Three like hydraulic cylinders move an underwater arm, and each needs a barrel, 36 a year, for 80 bar of oil inside, limited to 100 bar by relief valves, and seawater outside. Measured from the anchor pin's axis, the 25 mm piston, 10 mm long, starts at 26 mm and travels 57 mm; a gland follows that seals in the same bore and screws in with an M28 x 1 thread up to 111 mm; an M8 x 1 hose port is wanted at 18 mm, facing along the pin. The anchor is an 18 mm pin with a bush of 20 mm outside and 12 mm length, between spacer sleeves of 21 mm outside, and the tightest place leaves 37.2 mm between the plates on either side, which have a 16 mm hole for the hose fitting.

At 100 bar the piston pushes with 4.9 kN and pulls with 3.8 kN. Eye, floor and tube are one piece, turned from 6061 bar and anodised, so no joint under the piston can leak.

The outside is 32 mm, which passes between the plates. The 3.5 mm wall carries 10 x 12.5 / 3.5 = 36 MPa. The bore keeps its 25 mm down to the floor, with a 0.4 mm radius in the corner, which the piston's chamfer clears. A corner cut out to 25.8 mm would leave 3.1 mm and a sharp notch where the tube meets the floor. Behind the thread, a 28.4 mm relief leaves 171 mm², or 29 MPa when the piston stalls against the gland.

The eye is milled to 12 mm wide with a radius of 14 mm. Its two 4 mm sides take the pull at 3,800 / 96 = 40 MPa.

Solid metal between eye and bore holds the port, and a 3 mm drilling joins it to the bore's floor. A flat beside it, masked from the anodising so that metal touches metal, seats a small zinc anode. A slim cone from 26.5 to 25 mm leads the seals past the thread into the bore.

The part in CadQuery (millimetres):

```python
"""Cylinder barrel."""

import math
import cadquery as cq

PORT_THREAD = 8
PORT_DEPTH = 8
ANCHOR_D = 18
ANCHOR_EYE_R = 14
BARREL_SHOULDER = 11
EYE_BUSH = (ANCHOR_D + 2, 12)
BORE = 25
BARREL_D = 32
EYE_W = 12
BORE_FROM = 26
BARREL_END = 111
CYLINDER_PORTS = (18, 124.5)
CYLINDER_FLAT = 14.5
GLAND_THREAD = 28
SMALL_ANODE = (4.5, 12, 6)
EDGE = 0.4


def blind_hole(plane, at, d, depth, pitch=0):
    """A drilled hole with a pointed end, along the plane's normal. With a pitch, it is tapped and its core goes deeper."""
    core_d, core_depth = d - pitch, depth + 2 * pitch
    start = cq.Workplane(plane, origin=at)
    hole = start.circle(core_d / 2).extrude(core_depth)
    tip = start.plane.toWorldCoords((0, 0, core_depth))
    hole = hole.union(cq.Workplane(obj=cq.Solid.makeCone(core_d / 2, 0, 0.3 * core_d, tip, start.plane.zDir)))
    if pitch:
        hole = hole.union(cq.Workplane(plane, origin=at).circle(d / 2).extrude(depth))
    return hole


# a cone of 20 degrees leads the O-rings into the bore
barrel = (
    cq.Workplane("XZ")
    .polyline([
        (0, -ANCHOR_EYE_R - 0.5),
        (BARREL_D / 2, -ANCHOR_EYE_R - 0.5),
        (BARREL_D / 2, BARREL_END - EDGE),
        (BARREL_D / 2 - EDGE, BARREL_END),
        (GLAND_THREAD / 2 + EDGE, BARREL_END),
        (GLAND_THREAD / 2, BARREL_END - EDGE),
        (GLAND_THREAD / 2, BARREL_END - 8.5),
        (GLAND_THREAD / 2 + 0.2, BARREL_END - 8.5),
        (GLAND_THREAD / 2 + 0.2, BARREL_END - 11),
        (BORE / 2 + 0.75, BARREL_END - 11),
        (BORE / 2, BARREL_END - 13),
        (BORE / 2, BORE_FROM),
        (0, BORE_FROM),
    ])
    .close()
    .revolve(360, (0, 0, 0), (0, 1, 0))
)
# the floor's corner; the piston's chamfer clears it
barrel = barrel.edges(cq.selectors.NearestToPointSelector((0, 0, BORE_FROM))).fillet(0.4)

# the eye's flanks run out in the barrel's side
lean = math.asin((40 - ANCHOR_EYE_R) / BARREL_END)
eye_x, eye_z = ANCHOR_EYE_R * math.cos(lean), -ANCHOR_EYE_R * math.sin(lean)
top_x, top_z = 40 * math.cos(lean), BARREL_END - 40 * math.sin(lean)
flanks = (
    cq.Workplane("XZ")
    .moveTo(-eye_x, eye_z)
    .threePointArc((0, -ANCHOR_EYE_R), (eye_x, eye_z))
    .lineTo(top_x, top_z)
    .threePointArc((0, BARREL_END + 40), (-top_x, top_z))
    .close()
    .extrude(BARREL_D, both=True)
)
barrel = barrel.intersect(flanks)

shoulders = (
    cq.Workplane("XY", origin=(0, 0, BARREL_SHOULDER))
    .pushPoints([(0, s * (EYE_W + BARREL_D) / 2) for s in (-1, 1)])
    .rect(2 * BARREL_D, BARREL_D)
    .extrude(-BARREL_D)
)
barrel = barrel.cut(shoulders)

# the eye's bush
barrel = barrel.cut(cq.Workplane("XZ", origin=(0, EYE_W / 2, 0)).circle(EYE_BUSH[0] / 2).extrude(EYE_W))

# the anode's flat and thread
barrel = barrel.cut(
    cq.Workplane("YZ", origin=(-BARREL_D / 2, 0, CYLINDER_PORTS[0]))
    .circle((SMALL_ANODE[1] + 0.5) / 2)
    .extrude(BARREL_D / 2 - CYLINDER_FLAT)
)
barrel = barrel.cut(blind_hole("YZ", (-CYLINDER_FLAT, 0, CYLINDER_PORTS[0]), 4, 7.1, 0.7))

# the port's flat and thread, and the passage from the bore's floor
barrel = barrel.cut(
    cq.Workplane("XZ", origin=(0, BARREL_D / 2, CYLINDER_PORTS[0]))
    .circle(12 / 2)
    .extrude(BARREL_D / 2 - CYLINDER_FLAT)
)
barrel = barrel.cut(blind_hole("XZ", (0, CYLINDER_FLAT, CYLINDER_PORTS[0]), PORT_THREAD, PORT_DEPTH, 1))
barrel = barrel.cut(blind_hole("YX", (0, 5.5, BORE_FROM), 3, BORE_FROM - CYLINDER_PORTS[0] - 1))

result = barrel
```
